- Side walls of a control cabinet on a steel deck; the robot above rests on a separate column.
- Datum: deck, z = 0; rear outer face, x = 0; centre line, y = 0.
- The hood above, flush outside, is 910 × 434 mm with 40 mm front and 20 mm rear corner radii. Its lower edge is at z = 891.5 to x = 373, then falls at 21° to z = 704 at x = 861.
- Near side: door opening 564 × 762 mm from x = 301, z = 48; its top slopes with the hood from x = 539.
- Rear: access 330 mm wide, full height; its cover has M4 screws at y = ±177, z = 38, 313, 588, 863.
- Front: isolator, 22.5 mm with key, at z = 502; fan, 125 mm square, at z = 266.
- Far side: M6 screws at z = 24, x = 120, 335, 555, 770, into a cleat on the deck. On the near side a like cleat is welded on inside and bolted to the deck.
- People lean on it. 200 a year.

The wall carries only itself, the hood, a door and a few devices, so 2 mm DC01 sheet is enough.

I make it as one strip, about 2.3 m long, bent round all four vertical corners. The rear access has to stay open over the full height anyway, so the strip's two ends finish there and the wall has no vertical seam to weld and dress. Each end turns in by 52 mm at the rear, which stiffens the edge and gives the cover's screws a place.

All openings are laser-cut in the flat, including the sloping top edge and the door's clipped corner, but for the front edge of the door opening. That edge lies only 5 mm from the front corner's bend, too little for the rolls to hold, so I leave 60 mm of sheet there and trim it off after rolling. The rear corners are pressed to 20 mm over a radius punch while the strip is still flat, as a roll thin enough for them would sag over 0.9 m. The front corners are then rolled to 40 mm. Both run on from the hood.

The eight holes for the cover are 5.4 mm, for self-clinching M4 nuts, since 2 mm of sheet is too thin for a good thread. The four M6 screws pass through 7.5 mm holes, which take up the scatter of bending.

The model, in CadQuery:

```python
"""Cabinet wall. Here the deck is at z = 192 and the rear outer face at x = -215; the near side looks to -y."""

import math
import cadquery as cq

CLINCH = {3: (4.2, 6.3, 1.5), 4: (5.4, 7.9, 2)}  # self-clinching nuts: hole, body, height
DECK_Z = 192
TOP_Z = 1125
CAB_X, CAB_W, SHEET = (-215, 695), 434, 2
FRONT_R, BACK_R, EDGE_R, KNEE_X, SLOPE = 40, 20, 15, 165, 21  # corners in front and behind, the hood's top edge, and where and how steeply its top slopes
ROOF_Z = TOP_Z - 1.5  # top of the hood; the robot bears on its column, not on the sheet
HOOD_SKIRT = 40
HATCH_W, HATCH_LAP, HATCH_SCREWS_Z = 330, 24, (230, 505, 780, 1055)  # rear access, and its cover's lap and screws
DOOR_X = (86, 650)
DOOR_Z = (240, 1002)
DOOR_KNEE = 324
CLEAT_X = 230
CLEAT_HOLE = 24
WALL_SCREWS, WALL_HOLE = (-325, -110, 110, 325), 7.5  # through the far wall into its cleat
ISOLATOR_Z = 694
ISOLATOR_HOLE = 22.5
FAN_Z = 458
FAN_CUT = 125
ISOLATOR_KEY = (3.2, 12.85)  # IEC 60947-5-1 keyway: wide, and high from the hole's middle


def sin(angle):
    return math.sin(math.radians(angle))


def cos(angle):
    return math.cos(math.radians(angle))


def tan(angle):
    return math.tan(math.radians(angle))


CONSOLE = cq.Plane((KNEE_X, 0, ROOF_Z), (cos(SLOPE), 0, -sin(SLOPE)), (sin(SLOPE), 0, cos(SLOPE)))
SEAM_Z = ROOF_Z - HOOD_SKIRT
CONSOLE_L = (CAB_X[1] - FRONT_R - KNEE_X + EDGE_R * sin(SLOPE)) / cos(SLOPE)  # down the slope to the front corners
HOOD_FRONT = CONSOLE.toWorldCoords((CONSOLE_L, 0, -HOOD_SKIRT))
HOOD_SEAM = [(KNEE_X - HOOD_SKIRT * tan(SLOPE / 2), SEAM_Z), (HOOD_FRONT.x, HOOD_FRONT.z)]


def cabinet_body(inset):
    """The cabinet under the hood as a solid, or with an inset the room in it."""
    x0, x1 = CAB_X[0] + inset, CAB_X[1] - inset
    return (
        cq.Workplane("XZ")
        .polyline([(x0, DECK_Z), (x1, DECK_Z), (x1, HOOD_FRONT.z), *HOOD_SEAM[::-1], (x0, SEAM_Z)])
        .close()
        .extrude(CAB_W / 2 - inset, both=True)
        .edges("|Z and >X")
        .fillet(FRONT_R - inset)
        .edges("|Z and <X")
        .fillet(BACK_R - inset)
    )


def door_opening():
    """The opening in the wall."""
    (x0, x1), (z0, z1) = DOOR_X, DOOR_Z
    return (
        cq.Workplane("XZ", origin=(0, -CAB_W / 2, 0))
        .polyline([(x0, z0), (x1, z0), (x1, z1 - (x1 - DOOR_KNEE) * tan(SLOPE)), (DOOR_KNEE, z1), (x0, z1)])
        .close()
        .extrude(-SHEET)
        .edges("|Y")
        .fillet(2)
    )


hatch = cq.Workplane("XY").box(6, HATCH_W, TOP_Z, centered=(False, True, False)).translate((CAB_X[0] - 1, 0, 0))

hatch_screws = (
    cq.Workplane("YZ", origin=(CAB_X[0], 0, 0))
    .pushPoints([(side * (HATCH_W + HATCH_LAP) / 2, height) for side in (-1, 1) for height in HATCH_SCREWS_Z])
    .circle(CLINCH[4][0] / 2)
    .extrude(SHEET)
)

wall_screws = (
    cq.Workplane("XZ", origin=(0, CAB_W / 2, 0))
    .pushPoints([(CLEAT_X + x, DECK_Z + CLEAT_HOLE) for x in WALL_SCREWS])
    .circle(WALL_HOLE / 2)
    .extrude(SHEET)
)

end_wall = cq.Workplane("YZ", origin=(CAB_X[1], 0, 0))
isolator_hole = end_wall.pushPoints([(0, ISOLATOR_Z)]).circle(ISOLATOR_HOLE / 2).extrude(-SHEET)
isolator_key = end_wall.pushPoints([(0, ISOLATOR_Z + ISOLATOR_KEY[1] / 2)]).rect(*ISOLATOR_KEY).extrude(-SHEET)
fan = end_wall.pushPoints([(0, FAN_Z)]).rect(FAN_CUT, FAN_CUT).extrude(-SHEET)

result = (
    cabinet_body(0)
    .cut(cabinet_body(SHEET))
    .cut(door_opening())
    .cut(hatch)
    .cut(hatch_screws)
    .cut(wall_screws)
    .cut(isolator_hole.union(isolator_key))
    .cut(fan)
)
```
